A motor's power plug meets this insulating body on a flat metal pad. The pad's surface and the centre of the connector are the datum. X runs along the row of contacts.

1. Plug: enters a collar 26.2 × 6.6 outside and 4.9 high, which stands on the base. Keys 1.6 wide at x = -9.6 and x = 12, on opposite long sides, stop wrong mating.
2. Contacts: four pins at x = -10.5, -6.3, -2.1 and 10.5, 1.6 across above the base, with 1.21 knurled tails 8 long that are pressed in. Leads are soldered on below. The last pin is earth, the others carry 200 V and 11 A at peak.
3. An earth strip, 3 × 0.5, lies on the base and must reach the earth pin from outside the collar.
4. Pad: M3 screws at (7.2, -7) and (-7.2, 7), an opening 26.6 × 6, and a gasket 29.6 × 9 round it, 1.5 thick in a recess 1.2 deep, so that the base seats on metal. Four more M3 screws, at (±16.25, ±10.75), hold the plug's hood.
5. IP67 with the plug fitted; 20,000 a year.

Live pins close together call for a flame-retardant insulator, and collar and keys for moulding: PBT-GF30 V0.

The base is 30 × 20 and 1.6 thick, so it covers the gasket and takes both screws in 3.4 holes. Its corners are cut off, which keeps it 4.6 from the axes of the hood's screws.

A sleeve 3.2 across runs 3 mm down round each tail. With the base it gives the pin 4.6 of grip, and it lengthens the path over the surface from a live tail to the metal pad. The holes are 1.2, just under the tails. About 3.4 of tail is left below for the solder joint, and 2.9 at the earth pin, whose shoulder stands on the strip. Above the base, neighbouring phase pins are 2.6 apart.

The collar's wall is 0.9 with slight draft. A window 3.3 × 0.7 at its foot lets the earth strip in, and the base below stays whole, so the seal is not broken. The window lies across the mould's opening direction and needs one slide.

CAD program (build123d, mm):

```python
"""Power receptacle."""

from build123d import *

DRAFT = 1
BASE_W, BASE_L, BASE_T, BASE_CORNER = 30, 20, 1.6, 4.5
SHROUD_W, SHROUD_L, SHROUD_H, SHROUD_WALL = 26.2, 6.6, 4.9, 0.9
BASE_SCREW = (7.2, -7)
PIN_PITCH = 4.2
TAIL_D = 1.2
PIN_X = [PIN_PITCH * (k - 2.5) for k in (0, 1, 2, 5)]  # U, V, W and earth; the two brake places stay empty
TAG_T = 0.5
TAG_TONGUE = 3
CLEARANCE = {2.5: 2.9, 3: 3.4, 4: 4.5}
LOW = (Align.CENTER, Align.CENTER, Align.MIN)
BASE_HOLES = [BASE_SCREW, (-BASE_SCREW[0], -BASE_SCREW[1])]


def outline(points):
    """A face through (x, y) points; a third number rounds that corner."""
    with BuildSketch() as sketch:
        with BuildLine():
            Polyline(*[p[:2] for p in points], close=True)
        make_face()
        for x, y, radius in (p for p in points if len(p) == 3):
            fillet(sketch.vertices().sort_by_distance((x, y, 0))[0], radius)
    face = sketch.face()
    return face if face.normal_at().Z > 0 else -face


def base_outline():
    w, l, c = BASE_W / 2, BASE_L / 2, BASE_CORNER
    return [(-w + c, -l), (w - c, -l), (w, -l + c), (w, l - c), (w - c, l), (-w + c, l), (-w, l - c), (-w, -l + c)]


def tag_window():
    """The way for the earth tag through the shroud's wall; the base under it stays shut."""
    with BuildPart() as window:
        with Locations((PIN_X[3], -(SHROUD_L - SHROUD_WALL) / 2, BASE_T)):
            Box(TAG_TONGUE + 0.3, SHROUD_WALL + 0.4, TAG_T + 0.2, align=LOW)
    return window.part


with BuildPart() as receptacle:
    extrude(outline(base_outline()), amount=BASE_T)
    with BuildSketch(Plane.XY.offset(BASE_T)):
        RectangleRounded(SHROUD_W + 0.1, SHROUD_L + 0.1, 0.5)
    extrude(amount=SHROUD_H, taper=0.7)
    with BuildSketch(Plane.XY.offset(BASE_T)):  # keys
        with Locations((-9.6, -SHROUD_L / 2), (12, SHROUD_L / 2)):
            RectangleRounded(1.6, 2.6, 0.4)
    extrude(amount=SHROUD_H, taper=0.7)
    with BuildSketch(Plane.XY.offset(BASE_T + SHROUD_H)):
        RectangleRounded(SHROUD_W - 2 * SHROUD_WALL + 0.1, SHROUD_L - 2 * SHROUD_WALL + 0.1, 0.3)
    extrude(amount=-SHROUD_H, taper=0.7, mode=Mode.SUBTRACT)
    with BuildSketch():  # a sleeve for each pin
        with Locations(*[(x, 0) for x in PIN_X]):
            Circle(TAIL_D / 2 + 1)
    extrude(amount=-3, taper=DRAFT)
    with Locations(*[(x, 0) for x in PIN_X]):
        Hole(TAIL_D / 2)
    with Locations(*BASE_HOLES):
        Hole(CLEARANCE[3] / 2)
    add(tag_window(), mode=Mode.SUBTRACT)

result = receptacle.part
```
